Design the brace for a spring lug on a tracked chassis. The lug stands on a beam and takes the thrust of the track's recoil spring; a pair of braces keeps it from being pushed over backwards.

Heights count from the beam's top face, lengths from the lug's front face.
- Beam: 50 mm square steel tube.
- Lug: steel plate, 10 mm thick and 50 mm wide, flush with the beam's sides. Its side edges are straight up to 28 mm.
- Spring: 40 mm in diameter, lying along the beam in front of the lug, with its axis 21 mm up. It is laid in from above.
- Worst thrust: 7.2 kN to the rear on that axis.
- Behind the lug, an 18 mm nut is turned with an open spanner from the side, so that space stays free.
- Outdoors. 400 a year.

The nut needs the space behind the lug, so the brace goes in front and works as a tie. The spring fills the middle, so it lies outside, flat against the side of the beam. There it clears the spring by 5 mm and leaves the top open.

It is a 60 x 40 mm triangle of 4 mm S235, laser cut. Of its height, 12 mm laps the beam's side, and the other 28 mm matches the lug's straight edge, which it laps by 5 mm. Both laps take fillet welds. The two sharp tips are blunted to 4 mm so they don't burn away, and the square corner is cut off by 4 mm.

At the beam's top the triangle is still 47.6 mm long. If the two braces took the whole thrust without the lug's own weld, each would see 3,600 x 21 / 1,510 mm³ = 50 MPa.

CAD program (FreeCAD, mm):

```python
"""Lug gusset. Ties the lug's edge forward to the beam's side, beside the spring, so that a spanner has room on the stop nut behind.
X runs forward from 5 behind the lug's front face, and Y up from 12 below the beam's top."""

import FreeCAD as App
import Part
from FreeCAD import Vector

lug_height = 41
lug_corner = 13
lug_gusset_t, lug_gusset_length, lug_gusset_lap = 4, 60, 12  # the lap lies on the track beam's side
lug_gusset_height = lug_gusset_lap + lug_height - lug_corner
length = lug_gusset_length
height = lug_gusset_height
thickness = lug_gusset_t

profile = Part.makePolygon([
    Vector(thickness, 0, 0),
    Vector(length, 0, 0),
    Vector(length, thickness, 0),
    Vector(thickness, height, 0),
    Vector(0, height, 0),
    Vector(0, thickness, 0),
    Vector(thickness, 0, 0),
])
part = Part.Face(profile).extrude(Vector(0, 0, thickness))

result = part
Part.show(result)
```
